A kettle's handle is a channel, 24 mm wide and open away from the jug. You design what closes it. Positions are (distance from the jug's axis, height above the table) in mm.

The handle's open edge runs through (69.5, 198), (103, 198), (119, 86) and (73.5, 66), with the two outer corners rounded 9 and 10 mm. The handle's top beside the jug is at 208.5. The channel is about 20 mm wide inside.

In the wall by the jug, 1.8 mm thick with its near face at 71.5, are two windows, 5.4 wide and 2.3 high. Their lower edges are at 179.8 and 73.

A 14 mm wide lid lever swings down through the top, as far out as 101. Its hinge pin, 3 × 20 mm, lies crosswise at (75.5, 203), and only your piece keeps it from sliding out.

The palm presses with up to 60 N. It gets warm and wet, and must come off for repair. 100,000 a year.

The windows invite a snap fit, so the cover is a PP moulding with two long hooks. Their 0.8 mm barbs catch behind the wall. The lower hook, the shorter, has about 20 mm to bend: 1.5 × 2.9 × 0.8 / 20² gives under 1 % strain, which PP stands easily.

For repair, a 4 mm slot in the foot lets a blade free the lower hook. The cover then lifts off the upper one.

The shell follows the handle's edge and stands 5 mm outside it at the back, with walls near 2 mm and edges rounded 1.8 mm for the palm. Three ribs reach into the channel and line up the two sides.

The top has a slot for the lever, out to 102.5 mm. It is 15.2 mm wide beside the jug and narrows to 14.6 mm. Beside it the cover's sides pass the ends of the pin with about 0.3 mm of play, so the pin stays in.

The mould opens away from the jug, with a slide on each side.

CAD program (FreeCAD, mm):

```python
"""Handle cover."""

from math import cos, radians, tan
import FreeCAD as App
import Part
from FreeCAD import Vector

wall = 2
draft = 0.5
slope = tan(radians(draft))
handle_w, handle_top, back_x, back_lean, heel_x, heel_z, arm_rise = 24, 208.5, 106.5, 8, 72.5, 61.5, 24
outer_line = (0, 0, 0, 3, 13)
seam_line = (10.5, 5, 3.7, 9, 10)
seam_x = 69.5
foot_seam_x = 73.5
seam_round = 2
spine_r = 71.5
tail_z = 47.5
spine_t = 1.8
tail_screw_z = 67.5
hook_w = 5
hook_t = 2
barb = 0.8
cover_ribs = (100, 130, 160)
hooks = ((179.8, 115), (73, 105))  # height of the catch, root
lever_w = 14
slot_end = 102.5
pivot_z = 203
slot_half = lever_w / 2 + 0.6


def prism(points, direction):
    """A closed outline, extruded along direction."""
    return Part.Face(Part.makePolygon(points + points[:1])).extrude(direction)


def round_corner(body, x, z, radius):
    """Round the edge along Y that lies nearest to (x, z)."""
    corner = Vector(x, 0, z)
    edge = min(body.Edges, key=lambda e: e.CenterOfMass.distanceToPoint(corner))
    return body.makeFillet(radius, [edge])


def slab(half, *points):
    """A side view with corners (x, z) or (x, z, radius), drawn out to half on both sides."""
    body = prism([Vector(p[0], half, p[1]) for p in points], Vector(0, -2 * half, 0))
    for x, z, radius in (p for p in points if len(p) > 2):
        body = round_corner(body, x, z, radius)
    return body


def wedge(x0, x1, half, z0=0, z1=250):
    """A block along X, 2 x half wide at x0, that narrows toward x1 by the draft."""
    end = half - abs(x1 - x0) * slope
    outline = [(x0, -half), (x1, -end), (x1, end), (x0, half)]
    return prism([Vector(x, y, z0) for x, y in outline], Vector(0, 0, z1 - z0))


def loop(half, below, inside, above, upper_r, lower_r, front=50):
    """The side of the handle as a slab, set in from its top, back and underside."""
    lean, rise = tan(radians(back_lean)), tan(radians(arm_rise))
    back = lambda z: back_x - inside / cos(radians(back_lean)) + (handle_top - z) * lean
    under = lambda x: heel_z + above / cos(radians(arm_rise)) + (x - heel_x) * rise
    top, low = handle_top - below, under(back(0)) / (1 + lean * rise)
    return slab(
        half,
        (front, top + 0.5),
        (back(top - 0.1), top - 0.1, upper_r),
        (back(low), low, lower_r),
        (front, under(front)),
    )


def inset(line, t):
    return (*(v + t for v in line[:3]), *(max(r - t, 0.5) for r in line[3:]))


def cover_side():
    """The cover's side of the seam."""
    side = slab(
        20, (seam_x, 150), (seam_x, 230), (150, 230), (150, 40), (foot_seam_x, 40), (foot_seam_x, 150)
    ).cut(loop(20, *seam_line))
    side = round_corner(side, seam_x, handle_top - seam_line[0], seam_round)
    return round_corner(side, foot_seam_x, heel_z + seam_line[2], seam_round / 2)


catch_x = spine_r - spine_t - 0.15


def hook(z, root):
    """A hook of the cover: its barb catches behind the spine's wall."""
    barbed = [(catch_x - 2, 0.5), (catch_x - 0.3, -barb), (catch_x, -barb), (catch_x, 0), (spine_r + 2, 0), (spine_r + 4, -barb), (root, -barb - 0.4)]
    plain = [(root, hook_t), (spine_r, hook_t - 0.5), (catch_x - 2, hook_t - 0.8)]
    return (
        slab(handle_w / 2, *[(x, z + h) for x, h in barbed + plain])
        .common(loop(handle_w / 2, *inset(outer_line, 1)))
        .common(wedge(root, 60, hook_w / 2 + 0.3))
    )


def release_slot():  # a blade put up here frees the lower hook, and the cover then lifts off the upper one
    return wedge(foot_seam_x - 1, foot_seam_x + 4, 2, tail_z, tail_screw_z)


def make_handle_cover():
    half = handle_w / 2
    cover = loop(half, *outer_line)
    # the outlines of both sides, without their front edges
    rims = [
        e for e in cover.Edges
        if abs(e.CenterOfMass.y) > half - 0.01 and e.CenterOfMass.x > cover.BoundBox.XMin + 0.01
    ]
    cover = cover.makeFillet(1.8, rims)
    cover = cover.common(cover_side())
    hollow = loop(half, *inset(outer_line, wall - 0.2)).common(wedge(seam_x - 1, 130, half - wall + 0.35))
    cover = cover.cut(hollow)
    cover = cover.cut(wedge(seam_x - 1, slot_end, slot_half, pivot_z))
    cover = cover.cut(release_slot())
    for z, root in hooks:
        cover = cover.fuse(hook(z, root))
    for z in cover_ribs:  # ribs that line it up with the handle
        back, w = back_x + (handle_top - z) * tan(radians(back_lean)), half - wall - 0.4
        side = [(back - 1.3, w + 1), (back - seam_line[1] + 0.3, w + 1), (back - seam_line[1] + 0.3, w), (back - seam_line[1] - 1, w), (back - seam_line[1] - 2, w - 1)]
        outline = side + [(x, -y) for x, y in side[::-1]]
        rib = prism([Vector(x, y, z - 1) for x, y in outline], Vector(0, 0, 2))
        taper = slab(half, (back, z - 0.65), (back, z + 0.65), (back - 8, z + 0.5), (back - 8, z - 0.5))
        cover = cover.fuse(rib.common(taper))
    return cover.removeSplitter()


result = make_handle_cover()
Part.show(result)
```
